A rubber track is driven by a pulley made of two identical halves that meet at the track's middle plane. Design the half.

The track is 34 mm wide, with one row of inner teeth along its middle: 8 mm wide, 2.8 high, 4 long at the foot and 2.4 at the tip. Stretched on, their pitch is 7.9 mm, measured 1.5 mm outside the track's inner face. It wraps the pulley by about 70°.

The shaft is a 6 mm hexagon. It ends 13.7 mm outside the middle plane, with an M3 screw and a washer 9 × 0.8 that clamp both halves against a steel sleeve on the shaft. The sleeve is 9 mm across and ends 14 mm inboard of the middle plane; the boss in which it turns is 16 mm across and ends 16.7 mm inboard. Fitters push each half on in any of six positions. If the track jams, the shaft can bring 0.55 N·m. Sand and pool water get everywhere. 400,000 a year.

The tooth count comes from the hexagon. Twelve pockets put two to each flat, so the two halves line up whichever way they go on. At a pitch of 7.9 mm this gives 12 × 7.9/2π = 15.1 mm at mid-band, and a drum of 27 mm under the track.

Splitting the pulley in the middle of the teeth lets each half leave a simple two-part tool. Each half has pockets 4.5 mm deep along the axis, so the pair leaves 1 mm beside the 8 mm teeth. Outside them a smooth drum carries the rest of the band.

With 70° of wrap only two or so teeth pull: 0.55/0.015 = 37 N at a jam. Acetal takes that and sheds sand.

The drum is cored to a wall of about 2 mm, with five spokes to the hub. The hub ends at 14 mm, 0.3 mm beyond the shaft, so the screw clamps plastic and not steel.

The model, in FreeCAD:

```python
"""Pulley half."""

from math import cos, radians, sin, sqrt, tan

import FreeCAD as App
import Part
from FreeCAD import Vector

DRAFT, RIB_DRAFT = 1, 0.6
LAND = 2.8
WASHER = (3.2, 9, 0.8)  # ISO 7093 M3
HEX = 6  # across the flats of every driven shaft
PLAY = 0.1
TRACK_WIDTH = 34
TOOTH_WIDTH = 8
TOOTH_HEIGHT = 2.8
TOOTH_FOOT = 4
TOOTH_TIP = 2.4
PULLEY_R, PULLEY_SPOKES, PULLEY_HUB = 13.5, 5, 14
PULLEY_TEETH = 12  # two to each flat of the shaft, so that the halves line up whichever way they go on


def outline(points, at=0.0, grow=0.0):
    """A closed wire through counterclockwise points (u, v) at height at, grown outward by grow."""
    corners = [Vector(u, v, at) for u, v in points]
    normals = []
    for a, b in zip(corners, corners[1:] + corners[:1]):
        along = (b - a).normalize()
        normals.append(Vector(along.y, -along.x, 0))
    grown = []
    for k, corner in enumerate(corners):
        before, after = normals[k - 1], normals[k]
        grown.append(corner + (before + after) * (grow / (1 + before.dot(after))))
    return Part.makePolygon(grown + grown[:1])


def box(u0, u1, v0, v1):
    return [(u0, v0), (u1, v0), (u1, v1), (u0, v1)]


def polar(radius, angle):
    return (radius * cos(radians(angle)), radius * sin(radians(angle)))


def hexagon(flats):
    return [polar(flats / sqrt(3), 60 * k) for k in range(6)]


def prism(points, start, end, draft=DRAFT):
    """An outline extruded from start to end; it narrows on the way by draft."""
    narrowing = abs(end - start) * tan(radians(draft))
    return Part.makeLoft([outline(points, start), outline(points, end, -narrowing)], True, True)


def peg(diameter, start, end, draft=DRAFT):
    """A round boss or hole from start to end; it narrows on the way by draft."""
    height = abs(end - start)
    direction = Vector(0, 0, 1 if end > start else -1)
    return Part.makeCone(diameter / 2, diameter / 2 - height * tan(radians(draft)), height, Vector(0, 0, start), direction)


def socket(points, land, start, end):
    """A hole for a shaft of this outline: it has its size from land to LAND further on, and opens by draft to both ends."""
    def flare(z):
        return max(land - z, z - land - LAND, 0) * tan(radians(RIB_DRAFT))

    heights = sorted({round(z, 3) for z in (start, land, land + LAND, end)})
    return Part.makeLoft([outline(points, z, flare(z)) for z in heights], True, True)


def around(count, shape):
    return [shape.rotated(Vector(0, 0, 0), Vector(0, 0, 1), 360 * k / count) for k in range(count)]


def hex_bore(land, start, end, play=PLAY):
    return socket(hexagon(HEX + play), land, start, end)


waist, half, root = TOOTH_WIDTH / 2 + 0.5, TRACK_WIDTH / 2, PULLEY_R - TOOTH_HEIGHT - 0.4

pulley = peg(2 * PULLEY_R - 0.3, waist, 0, draft=RIB_DRAFT)
gap = prism([(root, -TOOTH_TIP / 2 - 0.2), (PULLEY_R + 1, -TOOTH_FOOT / 2 - 0.6), (PULLEY_R + 1, TOOTH_FOOT / 2 + 0.6),
    (root, TOOTH_TIP / 2 + 0.2)], waist, -1, draft=-RIB_DRAFT)
pulley = pulley.cut(around(PULLEY_TEETH, gap))
pulley = pulley.cut(peg(2 * root - 3, -1, waist - 0.5))
pulley = pulley.fuse(peg(2 * PULLEY_R, waist, half, draft=RIB_DRAFT)).removeSplitter()
pulley = pulley.cut(peg(2 * PULLEY_R - 4, half + 1, waist + 1.5))
pulley = pulley.fuse([peg(HEX + 4.6, waist, 0), peg(HEX + 4.6, waist - 0.5, PULLEY_HUB)]).removeSplitter()
spoke = prism(box(HEX / 2 + 1, PULLEY_R - 1, -1, 1), waist + 1, half - 0.5)
pulley = pulley.fuse(around(PULLEY_SPOKES, spoke)).removeSplitter()

# The seam of the washer's seat is turned to lie between two spokes
seat = peg(WASHER[1] + 1, PULLEY_HUB, half, draft=-DRAFT).rotated(Vector(0, 0, 0), Vector(0, 0, 1), 180)
pulley = pulley.cut([hex_bore(PULLEY_HUB - LAND, -1, PULLEY_HUB), seat])

result = pulley.removeSplitter()
Part.show(result)
```
